- Holds the fixed end of a torsion spring that helps to lift a robot arm. One a year.
- It stands on a flat aluminium turntable, 10 mm thick at this place. M3 threads can be put wherever this part needs them, up to 10 mm from the hook along x.
- The spring ends in a straight hook of 2.2 mm zinc-plated wire. The hook lies parallel to the turntable, along y, 3 mm above its face, and is 10.5 mm long past its bend, whose radius is 4.4 mm at the wire's middle.
- The spring's leg is 33 mm long, and its torque reaches 0.85 N m. The force on the hook points up and back at 45°.
- The load comes and goes with every movement of the arm.
- Sand, no water.

The hook's force is 850 / 33 = 26 N, of which 18 N lifts and 18 N pushes back. A small solid block takes that, so I saw 24 mm from 10 x 6 flat bar in 6061, drill it and anodise it black.

The hook's hole runs across the bar at mid-height, 3 mm up. At 2.5 mm it lets plated wire slide in, and leaves 1.75 mm of metal above and below. With the hook's end flush with one face of the bar, the leg pulls 0.5 + 4.4 = 4.9 mm outside the other. So the wire bears mostly at the hole's two mouths, with 26 x 14.9 / 10 = 39 N at the near one and 13 N at the far one. Even if only 2 mm of its length carries the 39 N, that is 39 / (2.2 x 2) = 8.9 MPa, which is little for 6061.

With a single screw, the changing force could swivel the block. I use two M3 screws, one on each side of the hook and 7 mm from it. Along x the force then acts midway between them, but it lies 4.9 + 5 = 9.9 mm beside their line. Its push turns the bar with 18 x 9.9 = 180 N mm, or 180 / 14 = 13 N at each screw. Its lift tips the bar about the far edge, and pulls each screw with 18 x 14.9 / (2 x 5) = 27 N. Both are little for M3. 4 mm of metal stays between each screw's hole and the hook's.

CAD program (build123d, mm):

```python
"""Spring anchor."""

from build123d import *

UP = (Align.CENTER, Align.CENTER, Align.MIN)
CLEAR = {2: 2.2, 3: 3.4, 4: 4.5, 5: 5.5}  # clearance holes
BAR_W = 10
BAR_T = 6
ANCHOR_L, ANCHOR_HOLE, ANCHOR_SCREWS = 24, 2.5, [(-7, 0), (7, 0)]  # a screw each side of the spring's hook


def facing(point, way):
    """A place at point whose z axis looks along way; here it is that of the hook's hole."""
    return Plane(point, z_dir=way).location


NORTH = Vector(0, 1, 0)

with BuildPart() as anchor:
    Box(ANCHOR_L, BAR_W, BAR_T, align=UP)
    with Locations(*ANCHOR_SCREWS):
        Hole(CLEAR[3] / 2)
    with Locations(facing((0, 0, BAR_T / 2), NORTH)):
        Hole(ANCHOR_HOLE / 2)

result = anchor.part
```
